When a robot climbs stairs, the cargo on its flat deck tries to slide backward, and this part blocks it. It stands on a 3 mm aluminium plate that has two 4.5 mm holes, 50 mm apart across the robot, reached only from below, and it should take the full weight of the load, 133 N, pushing backward at its top edge, without scuffing cases or bags. It lives outdoors, and we need 50 a year.

A plain block does this job. I mill it from black acetal, which is smooth and softer than metal, doesn't rust and holds a thread. Natural acetal won't do, because sunlight turns it chalky and brittle.

A sharp top edge would scuff a bag that is pressed over it, so the top edges and the four upright ones are rounded to 2 mm. The edges underneath stay square, so the block stands on its full thickness.

It is 78 mm wide, so it reaches 14 mm past each screw, 28 mm high, and 18 mm thick. The thickness matters most, because the block tips about its rear edge, 9 mm from the screws. With 133 N at the top, they must hold 133 × 28 / 9 = 414 N, or 207 N each.

Two M4 threads go 11 mm deep from below, so no screw head faces the cargo. An M4 × 12 screw through the 3 mm plate engages 9 mm. Spread over the thread's cylinder, π × 4 × 9 = 113 mm², that is less than 2 MPa. No inserts are needed.

CAD program (build123d, mm):

```python
"""Deck stop."""

from functools import cache
from build123d import *

PITCH = {1.6: 0.35, 3: 0.5, 4: 0.7, 5: 0.8, 6: 1, 8: 1.25, 10: 1.5, 16: 1.5}
STOP = (18, 78, 28)
FOOT = (Align.CENTER, Align.CENTER, Align.MIN)
HEAD = (Align.CENTER, Align.CENTER, Align.MAX)


def facing(at, way):
    """A place whose +z points along way."""
    return Plane(at, z_dir=way).location


def bore(d, depth):
    Cylinder(d / 2, depth, align=HEAD, mode=Mode.SUBTRACT)


def core_hole(d):
    return round(d - PITCH[d], 1 if d > 2 else 2)


def tapped(d, depth):
    """A blind thread, with its core hole three pitches deeper."""
    bore(d, depth)
    bore(core_hole(d), depth + 3 * PITCH[d])


BLOCK_SCREW_SPOTS = {"stop": [(0, -25), (0, 25)], "shoe": [(0, -14), (0, 12)], "fence": [(-36, 0), (36, 0)]}


@cache
def make_deck_stop():
    with BuildPart() as stop:
        Box(*STOP, align=FOOT)
        fillet(stop.edges().filter_by(Axis.Z) + stop.edges().group_by(Axis.Z)[-1], 2)  # cargo bears on these; the foot stays square
        with Locations(*[facing((x, y, 0), (0, 0, -1)) for x, y in BLOCK_SCREW_SPOTS["stop"]]):
            tapped(4, 11)
    return stop.part


result = make_deck_stop()
```
